Twenty identical end fittings go into each drone, 480 a year. They join round struts of 70 mm outside diameter to flat plates, at the fan's hub and at the duct's wall. In both places the fitting stands between two parallel plates whose facing sides are 100 mm apart.

Each plate has two 9 mm holes for M8 screws, 60 mm apart, one to each side of the strut's line. They lie 15 mm from the strut's end. The fan's full thrust of 3,800 N may pass through one fitting, across the strut; at the hub it acts 105 mm beyond the screws. The struts are thin aluminium tubes that must not be drilled, and the fittings work outdoors.

The tube can't be drilled, so it is bonded into a bore, and the screws go into the block around it. The block is 100 mm wide to fill the gap between the plates, 84 mm high and 30 mm long. The bore is 70.1 mm for a tube of exactly 70 mm, which leaves a thin, even glue line, and its edges are chamfered so that the tube doesn't scrape the glue off. Drawn tube of this size can be about 0.15 mm over or under, so each bore is finished 0.1 mm larger than the measured outside of its own tube.

At full thrust, with its lever of 105 mm, the tube presses on the bore's edge with 3,800 / (70 x 30) + 6 x 3,800 x 105 / (70 x 30²) = 40 MPa. The same moment puts 3,800 x 105 / (100 x 2) = 2.0 kN on each M8 screw. Their threads are 16 mm deep and blind. At 30 mm off the axis there are 32 mm of metal before the bore, so the drill's tip stays clear of it. The block is sawn from 6061-T6 bar, milled and anodised. One shape serves both ends of a strut.

The model, in build123d:

```python
"""Strut socket."""

from collections import namedtuple
from build123d import *

Drilled = namedtuple("Drilled", "at along d depth kind")  # kind: "plain", "ream", "tap", "blind", "blind ream" or "blind tap"
LEAD_IN = 0.5
PITCH = {3: 0.5, 4: 0.7, 5: 0.8, 6: 1, 8: 1.25, 10: 1.5, 12: 1.75, 16: 2}
THROAT = 897
STRUT_D = 70
STRUT_Z = -80
SOCKET, SOCKET_SCREWS, SOCKET_AT = (100, 84, 30), 60, THROAT + 2


def drill(holes):
    """Takes the holes out of the part being built. A blind thread has its tap drill three pitches deeper."""
    for hole in holes:
        mouth = Plane(Vector(hole.at) - Vector(hole.along), z_dir=hole.along)
        add(Solid.make_cylinder(hole.d / 2, hole.depth + 1 + 1.5 * (hole.kind == "blind ream"), mouth), mode=Mode.SUBTRACT)
        if hole.kind == "blind tap":
            add(Solid.make_cylinder(round(hole.d - PITCH[hole.d], 1) / 2, hole.depth + 1 + 3 * PITCH[hole.d], mouth), mode=Mode.SUBTRACT)


def long(run):
    return run[1] - run[0]


RIB_Y = SOCKET[0] / 2
SOCKET_BOLTS = [(SOCKET_AT + SOCKET[2] / 2, STRUT_Z + way * SOCKET_SCREWS / 2) for way in (1, -1)]


def side_holes(places_, d, depth, kind, height=0):
    """Holes in both sides of a block that stands between two plates. Places are (radius from the fan's axis, height in the duct); height is where the block's y = 0 lies."""
    return [Drilled((hand * RIB_Y, z - height, r - SOCKET_AT), (-hand, 0, 0), d, depth, kind) for hand in (1, -1) for r, z in places_]


SOCKET_BORES, SOCKET_THREADS = [(0, STRUT_D + 0.1)], side_holes(SOCKET_BOLTS, 8, 16, "blind tap", STRUT_Z)
span_ = (-SOCKET[1] / 2, SOCKET[1] / 2)
length = SOCKET[2]
bores = SOCKET_BORES
holes = SOCKET_THREADS

with BuildPart() as part:
    with BuildSketch():
        with Locations((0, sum(span_) / 2)):
            RectangleRounded(SOCKET[0], long(span_), 3)
        for y, d in bores:
            with Locations((0, y)):
                Circle(d / 2, mode=Mode.SUBTRACT)
    extrude(amount=length)
    chamfer(part.edges().filter_by(GeomType.CIRCLE).filter_by(lambda e: e.radius > 20), LEAD_IN)
    drill(holes)

result = part.part
```
